- First gear of a servo's reduction, fixed on the motor's shaft.
- Shaft: 0.8 mm, steel, plain. Heights count from the motor's front face; the motor's nose ends at 0.7 mm.
- Mate: an acetal wheel with 61 teeth, module 0.2 mm, 20 degrees, profile shift -0.3 module, tip clearance 0.35 module. Its axis is 7 mm away and its teeth lie at 1.17 to 1.97 mm.
- Room: a bore of 2.82 mm round the shaft, with its ceiling at 2.35 mm.
- Load: 3.0 mN m at stall, reversing constantly; 19,600 rpm free.
- Greased, inside a closed case.
- 60,000 a year.

The 7 mm centre distance and the 61-tooth wheel leave 9 teeth. So few would be badly undercut at 20 degrees, and a shift of +0.3 module, matching the wheel's, thickens their roots.

The tooth load is small, 3.0 mN m / 0.9 mm = 3.3 N, but this is the fastest gear and it's only 2.3 mm across. Brass runs well against acetal. It also comes as drawn pinion wire with the teeth already on it, so no teeth need cutting: each pinion is drilled and parted off.

The bore is reamed to 0.79 mm for a press fit on the 0.8 mm shaft. From there to the tooth roots the wall is 0.3 mm, so the press force and the grip need a test.

At 1.3 mm long, the pinion overhangs the wheel on both sides and still clears the nose and the ceiling.

CAD program (CadQuery, mm):

```python
"""Motor pinion. Its lower end lies on z = 0, which is 0.85 mm above the motor's front face."""

import math
import cadquery as cq


class STAGE_1:
    module = 0.2
    pinion = 9
    pressure = 20
    addendum = 1
    clearance = 0.35  # deep roots leave the acetal wheel room to grow when warm
    shift = 0.3


PINION_H = 1.3
PINION_BORE = 0.79


def polar(radius, degrees):
    return radius * math.cos(math.radians(degrees)), radius * math.sin(math.radians(degrees))


def tip_radius(stage, teeth, shift):
    return stage.module * (teeth / 2 + stage.addendum + shift)


def toothed(stage, teeth, shift, thinning, turn):
    """An involute spur outline with a tooth on +x, turned by so many degrees; each root is one arc, here too deep to be tangent to the flanks, so it meets them at a corner on the base circle."""
    pressure = math.radians(stage.pressure)
    base, tip = stage.module * teeth / 2 * math.cos(pressure), tip_radius(stage, teeth, shift)
    root = tip - (2 * stage.addendum + stage.clearance) * stage.module
    thickness = math.pi / 2 + 2 * shift * math.tan(pressure) - thinning / stage.module
    half_tooth = thickness / teeth + math.tan(pressure) - pressure  # angles at the base circle
    half_gap = math.pi / teeth - half_tooth

    def root_under(roll):
        return base * (1 / math.cos(half_gap + roll) - math.tan(half_gap + roll) + roll)

    foot = min((k / 1000 for k in range(1000)), key=lambda roll: abs(root_under(roll) - root))
    steps = 4 if teeth < 30 else 2  # a flank is two arcs, or one on a large wheel
    rolls = [foot + (math.sqrt((tip / base) ** 2 - 1) - foot) * k / steps for k in range(steps + 1)]
    flank = [(base * math.hypot(1, roll), math.degrees(half_tooth - roll + math.atan(roll))) for roll in rolls]
    pitch, points = 360 / teeth, []
    for middle in (turn + k * pitch for k in range(teeth)):
        rising, falling = ([polar(r, middle + side * a) for r, a in flank] for side in (-1, 1))
        points += [*rising, polar(tip, middle), *falling[::-1], polar(root, middle + pitch / 2)]

    outline = cq.Workplane("XY").moveTo(*points[0])
    for through, end in zip(points[1::2], points[2::2] + points[:1]):
        outline = outline.threePointArc(through, end)
    return outline.close()


def pinion_outline(stage, turn=0.0):
    return toothed(stage, stage.pinion, stage.shift, 0, turn)


result = (
    pinion_outline(STAGE_1)
    .extrude(PINION_H)
    .faces(">Z")
    .workplane(origin=(0, 0, 0))
    .hole(PINION_BORE)
)
```
